- Holds the driven end of a lead screw that tilts a ball machine's head, and swings as the tilt changes.
- The screw's 10 mm end runs in two 6000 bearings (26 mm outside, 8 mm wide).
- The block hangs between two ears, 50.5 mm apart inside, on two 8 mm shoulder screws with M6 threads. Their axis crosses the screw's axis squarely. This is the datum.
- It swings from 13° below level to 10.5° above.
- A flat wall stands 20 mm from the datum on the threaded side, with only a 30 mm wide window for the screw.
- Recoil pulls the screw toward that wall with up to 1.1 kN.
- Outdoors; 100 a year.

The block must take 1.1 kN of thrust and still swing past a wall 20 mm away, so its length and height matter most. At 28 mm long and 36 mm high, its corner reaches 14 cos 13° + 18 sin 13° = 17.7 mm.

I mill it from 6061, with a bearing seat 8 mm deep in each face. Between the seats stays a 12 mm wall with a 21 mm throat. The outer rings rest on that wall: 1.1 kN on a ledge from 21 to 26 mm is about 6 MPa.

The same wall holds the two M6 pivot threads, which lie on the middle plane. The thrust therefore passes straight to the pivots and doesn't twist the block.

The width is 50 mm, which leaves 0.25 mm at each ear. The four edges along the screw are rounded to 4 mm.

The part in OpenSCAD (millimetres):

```openscad
// Screw block. Z runs along the screw and x along the pivots; the origin lies in an end face, so the datum, the pivots' axis, is at z = 14.

$fn = 96;
eps = 0.01;

BEARING_PRESS = 0.01;
BLOCK_W = 50;
BLOCK_L = 28;
BLOCK_H = 36;
BLOCK_THROAT = 21;
BLOCK_CORNER = 4;
SCREW_BEARING = [10, 26, 8];  // bore, outside diameter, width
PIVOT_THREAD = 6;

BLOCK_SEAT = SCREW_BEARING[1] - BEARING_PRESS;
SEAT_CHAMFER = 0.5;


module block_outline() {
    offset(r = BLOCK_CORNER)
        square([BLOCK_W - 2 * BLOCK_CORNER, BLOCK_H - 2 * BLOCK_CORNER], center = true);
}


module bearing_seat() {
    translate([0, 0, -eps]) {
        cylinder(h = SCREW_BEARING[2] + eps, d = BLOCK_SEAT);
        cylinder(h = SEAT_CHAMFER + eps, r1 = BLOCK_SEAT / 2 + SEAT_CHAMFER + eps, r2 = BLOCK_SEAT / 2);
    }
}


module screw_block() {
    difference() {
        linear_extrude(BLOCK_L) block_outline();

        translate([0, 0, -eps]) cylinder(h = BLOCK_L + 2 * eps, d = BLOCK_THROAT);

        // seats of two 6000 bearings
        translate([0, 0, BLOCK_L]) mirror([0, 0, 1]) bearing_seat();
        bearing_seat();

        // threads of the pivots, through both walls into the throat
        translate([0, 0, BLOCK_L / 2]) rotate([0, 90, 0])
            cylinder(h = BLOCK_W + 2 * eps, d = PIVOT_THREAD, center = true);
    }
}


screw_block();
```
